The far end of a motor-driven ball screw needs a support that holds it radially and lets it grow lengthways. The same support ends the carriage's travel.

- Datum: middle of the foot, on its seating face. The screw's axis is 68 mm above.
- The foot stands in a groove 51 mm wide and is pushed against one wall of it. Two M6 screws come up from below, 36 mm apart across the axis.
- Bearing 6000 (10 × 26 × 8 mm), with 1 mm of end play each way. Its cover plate is held by four M4 screws on a 44 mm circle.
- A buffer with an M4 stud and an M12 × 1 limit switch sit 12 mm to either side of the axis and 35 mm below it.
- Moving parts pass over it: stay within 60 mm of width and 28 mm above the axis.
- Buffer load: 1,200 N along the axis.
- 40 a year.

Bearing height above the foot decides whether the screw runs true, so I mill the pedestal from a 6061-T6 block and bore its seat in the set-up that cuts the foot.

It is a plate 12 mm thick, 50 mm wide, and 24 mm high above the axis, which passes under the moving parts. The seat is 10 mm deep for an 8 mm bearing and ends at a 2 mm lip with a 22 mm hole. That leaves 1 mm of play each way. The bore is 26.02 mm, a loose G7 fit, so the outer ring can slide as the screw warms.

The buffer pushes 33 mm above the foot: 1,200 N × 33 mm / 1,180 mm³ = 34 MPa at the foot, low for this alloy. Both end-stop holes go straight through the plate, so the switch can be set and locked from behind. Two M6 threads, 15 mm deep, hold the foot.

The model, in build123d:

```python
"""Floating pedestal. The origin lies on the screw's axis, on the face toward the carriage; y points up, and the foot's seating face is at y = -68."""

import math
from build123d import *

SKIN = 2
DECK = 1630
FRAME_TOP, SHIM = DECK - SKIN, 1
BED_Z = FRAME_TOP + SHIM
BED_T = 10
BLOCK_H = 28
FOOT_W = 50
SCREW_H = 68
PEDESTAL_T = 12
BUFFER_AT = (12, -35)
FLOATING_SEAT = 26.02
FLOAT = 1
SADDLE_Z = BED_Z + BED_T + BLOCK_H
SADDLE = (216, 176, 11)
COLUMN_T = 11
Y = Vector(0, 1, 0)
Z = Vector(0, 0, 1)
LOW = (Align.CENTER, Align.CENTER, Align.MIN)
COARSE = {3: 0.5, 4: 0.7, 5: 0.8, 6: 1, 8: 1.25, 10: 1.5, 12: 1.75}
SIDES, LEAD_IN = (-1, 1), 0.5


def frame(origin, z, x=None):
    """A place whose z points one way and whose x another."""
    return Plane(origin, x_dir=x, z_dir=z).location


def grid(dx, dy, x=0, y=0):
    """Four corners of a rectangle, or two ends of a line."""
    return sorted({(x + a * dx / 2, y + b * dy / 2) for a in SIDES for b in SIDES})


def diagonal(circle):
    """Four points at 45 degrees on a bolt circle."""
    return grid(circle / math.sqrt(2), circle / math.sqrt(2))


def at_z(points, z):
    return [(x, y, z) for x, y in points]


def rod(d, points, along, length, mode=Mode.ADD):
    with Locations(*[frame(p, along) for p in points]):
        Cylinder(d / 2, length, align=LOW, mode=mode)


def drill(d, points, along, depth):
    rod(d, points, along, depth, Mode.SUBTRACT)


def tap(d, points, along, depth):
    """Blind threads, drilled three pitches deeper."""
    drill(d, points, along, depth)
    drill(round(d - COARSE[d], 1), points, along, depth + 3 * COARSE[d])


def seat(d, at, along, depth):
    """A bore with a lead-in at its mouth."""
    with Locations(frame(at, -Vector(along))):
        CounterSinkHole(d / 2, d / 2 + LEAD_IN, depth, 90)


def slab(points, way, mode=Mode.ADD):
    """A flat outline, extruded by a vector."""
    extrude(Face(Wire.make_polygon(points)), amount=Vector(way).length, dir=Vector(way).normalized(), mode=mode)


PEDESTALS = {  # half width, height of the screw's axis above the foot, and of the top above the axis
    "fixed": (FOOT_W / 2, SCREW_H, 24), "motor": (33, SCREW_H, 33), "scan": (28, BED_Z + BED_T + SCREW_H - SADDLE_Z - SADDLE[2], 22), "lift": (22, SCREW_H + COLUMN_T + BLOCK_H, 22)}
FEET = {"fixed": FOOT_W - 14, "motor": FOOT_W - 14, **{kind: 2 * PEDESTALS[kind][0] - 14 for kind in ("scan", "lift")}}


def pedestal(kind, thick):
    half, height, top = PEDESTALS[kind]
    foot = [(FOOT_W / 2, -height), (FOOT_W / 2, 8 - height), (half, 28 - height)] if kind == "motor" else [(half, -height)]  # the motor's pedestal is wider, but its foot fits the same groove
    right = foot + [(half, top - 4), (half - 4, top)]
    slab(at_z(right + [(-x, y) for x, y in reversed(right)], 0), Z * thick)
    tap(6, at_z(grid(FEET[kind], 0, 0, -height), thick / 2), Y, 15)


def end_stop_holes(thick):
    """For the buffer and the limit switch."""
    drill(4, [(-BUFFER_AT[0], BUFFER_AT[1], 0)], Z, thick)
    drill(12, [(*BUFFER_AT, 0)], Z, thick)


FLOATING_DEEP = 8 + 2 * FLOAT
CAP_SCREWS = diagonal(44)

with BuildPart() as plate:
    pedestal("fixed", PEDESTAL_T)
    drill(22, [(0, 0, 0)], Z, PEDESTAL_T)
    seat(FLOATING_SEAT, (0, 0, PEDESTAL_T), -Z, FLOATING_DEEP)
    drill(4, at_z(CAP_SCREWS, 0), Z, PEDESTAL_T)
    end_stop_holes(PEDESTAL_T)

result = plate.part
```
